Each foot of a drone's landing gear needs a joint between an upright leg and a level skid. 160 a year.

Datum: the skid's axis, which lies 16.5 mm above the ground.
- Skid: carbon tube, 12 mm outside, running through without a break.
- Leg: steel tube, 14 × 0.8 mm, square to the skid and crossing its axis. It ends 8.5 mm above the datum and has a 3.1 mm cross hole at 20.5 mm, parallel to the skid.
- Foam sleeves on the skid leave free 16 mm to one side of the leg's axis and 13 mm to the other.
- On two of the legs a clamp begins 28.5 mm above the datum.
- Landing load: 580 N down the leg.
- The part must not touch hard, flat ground when the drone stands on it. Wet grass and grit.

Two round tubes crossing at a right angle need little more than a bar with two holes. I take 18 mm bar of 6061-T6, which fits between the foams, turn it to 37 mm, bore it for the leg and drill it across in a jig.

The leg's socket is 14.1 mm across and 19 mm deep, with a wall of 1.95 mm. The 0.1 mm of play is for glue. The leg stands on the socket's floor, so a landing presses metal on metal: 580 N on the tube's 33 mm² end is 17 MPa, and the glue is spared.

The skid passes through a 12.1 mm hole with 2.45 mm of metal above it and 3.45 below. A 3 mm pin hole lines up with the one in the leg, and the pin keeps the foot on if the bond fails.

With the foam unloaded, the lower end lies 7 mm off the ground. It has a 1.5 mm chamfer.

Bare aluminium corrodes where it touches carbon fibre in the wet, and 0.05 mm of glue a side can't be trusted to keep the two apart. So the tee is anodised all over after drilling, before it is glued. The film narrows each hole by some 0.01 mm. The glue's play has room for that but the pin's press fit hasn't, so all sizes hold after anodising.

The model, in CadQuery:

```python
"""Skid tee. z = 0 is the ground, 16.5 below the skid's axis; the skid runs along y.
Anodised all over after drilling, before it is glued; sizes hold after anodising."""

import cadquery as cq

GLUE = 0.1
EDGE = 0.5
FOAM_D = 33
SKID_D = 12
SKID_Z = FOAM_D / 2
LEG_D = 14
LEG_FOOT = 25
TEE_D = 18
TEE_BOTTOM = 7
TEE_TOP = 44
TEE_PIN_Z = 37
TEE_PIN_D = 3

tee = (
    cq.Workplane("XY", origin=(0, 0, TEE_BOTTOM))
    .circle(TEE_D / 2)
    .extrude(TEE_TOP - TEE_BOTTOM)
    .faces("<Z")
    .chamfer(1.5)
    .faces(">Z")
    .workplane()
    .hole(LEG_D + GLUE, TEE_TOP - LEG_FOOT)
    .faces(">Z")
    .chamfer(EDGE)
)

for z, d in ((SKID_Z, SKID_D + GLUE), (TEE_PIN_Z, TEE_PIN_D)):
    bore = cq.Workplane("XZ", origin=(0, 0, z)).circle(d / 2).extrude(TEE_D, both=True)
    tee = tee.cut(bore)

result = tee
```
